- Hangs a machine tool's sliding door on a roller that runs in a channel behind it.
- Datum: y rearward from the back of the door's skin, z upward from the roller's axis, in mm.
- Roller: 40 across, y = 28.2 to 55.8. Its M10 x 1 stud has a shoulder at y = 63.
- Channel: underside at z = -22; its rear lip ends at y = 58 and rises to z = -11. The roller can only be reached from below and behind.
- Overhead: screw tips hang down to z = 16.3 at y = 66.
- On the door, the window's seat begins at z = -75.
- Load: the door weighs about 16 kg on two hangers. If it tips, one carries all of it: 16 x 9.81 = 157 N at y = 42.
- Coolant mist and oil.
- 800 a year, two for each machine.

From the door's back the strip must pass under the channel and come up behind its lip. That takes two bends in a piece 40 mm wide.

- **Door leg:** it reaches down to z = -68, 7 mm above the window's seat, and is welded to the skin.
- **Shelf:** its top at z = -30 passes 8 mm below the channel.
- **Upright:** its front face at y = 63 takes the stud's shoulder and leaves 5 mm to the lip. It ends at z = 13, 3 mm under the screw tips.
- **Thickness:** 3 mm. With the whole door on one hanger, the bend at the door sees 157 x 40.5 / (40 x 3² / 6) = 106 MPa, under the 140 MPa at which the softest DC01 yields. In 2 mm it would be about 240 MPa, far over it. The stud's M10 x 1 thread also gets three turns.

It is laser cut, bent and tapped, all on machines that the panels need anyway. It is powder coated together with the door.

CAD program (build123d, mm):

```python
"""Door hanger. About the roller's axis, from the door's skin."""

import math
from build123d import *

SHEET = 2
CUT = Mode.SUBTRACT


def spot(axis, w, u=0, v=0):
    return Vector({"X": (w, u, v), "Y": (u, w, v), "Z": (u, v, w)}[axis])


def contour(points, lay, closed=True):
    """A wire through (u, v) or (u, v, corner radius); lay puts a point into space."""
    corners = []
    for k, (u, v, *r) in enumerate(points):
        p = Vector(u, v)
        if r and r[0]:
            a, b = ((Vector(*points[j % len(points)][:2]) - p).normalized() for j in (k - 1, k + 1))
            half = math.acos(a.dot(b)) / 2
            corner = [p + a * (r[0] / math.tan(half)), p + (a + b).normalized() * (r[0] / math.sin(half) - r[0]), p + b * (r[0] / math.tan(half))]
        else:
            corner = [p]
        corners.append([lay(q.X, q.Y) for q in corner])
    edges = []
    for k, corner in enumerate(corners):
        if len(corner) == 3:
            edges.append(Edge.make_three_point_arc(*corner))
        onward = corners[(k + 1) % len(corners)][0]
        if (closed or k < len(corners) - 1) and (onward - corner[-1]).length > 1e-6:
            edges.append(Edge.make_line(corner[-1], onward))
    return Wire(edges)


def prism(axis, a, b, *outlines, mode=Mode.ADD):
    """Extrudes sketches along an axis from a to b."""
    add([Solid.extrude(Face(contour(o, lambda u, v: spot(axis, a, u, v))), spot(axis, b - a)) for o in outlines], mode=mode)


def rod(axis, a, b, d, *centres, mode=Mode.ADD):
    """Cylinders along an axis from a to b."""
    add([Solid.make_cylinder(d / 2, abs(b - a), Plane(spot(axis, min(a, b), *c), z_dir=spot(axis, 1))) for c in centres or [(0, 0)]], mode=mode)


def bore(axis, a, b, d, *centres):
    rod(axis, a, b, d, *centres, mode=CUT)


def folded(path, t=SHEET):
    """The section of a sheet that is bent along path, with its thickness to the left (negative: right) and an inside radius of one thickness."""
    p = [Vector(*q) for q in path]
    lefts = [Vector(-(b - a).Y, (b - a).X).normalized() for a, b in zip(p, p[1:])]
    near, far = [], []
    for q, m, n in zip(p, [lefts[0], *lefts], [*lefts, lefts[-1]]):
        turn, other = m.cross(n).Z * t, q + (m + n) * (t / (1 + m.dot(n)))
        radii = (0, 0) if abs(turn) < 1e-6 else (2 * abs(t), abs(t)) if turn > 0 else (abs(t), 2 * abs(t))
        near.append((q.X, q.Y, radii[0]))
        far.append((other.X, other.Y, radii[1]))
    return near + far[::-1]


HANGER_T = 3

with BuildPart() as hanger:
    prism("X", -20, 20, folded([(0, -68), (0, -30), (63, -30), (63, 13)], -HANGER_T))
    bore("Y", 60, 70, 10)

result = hanger.part
```
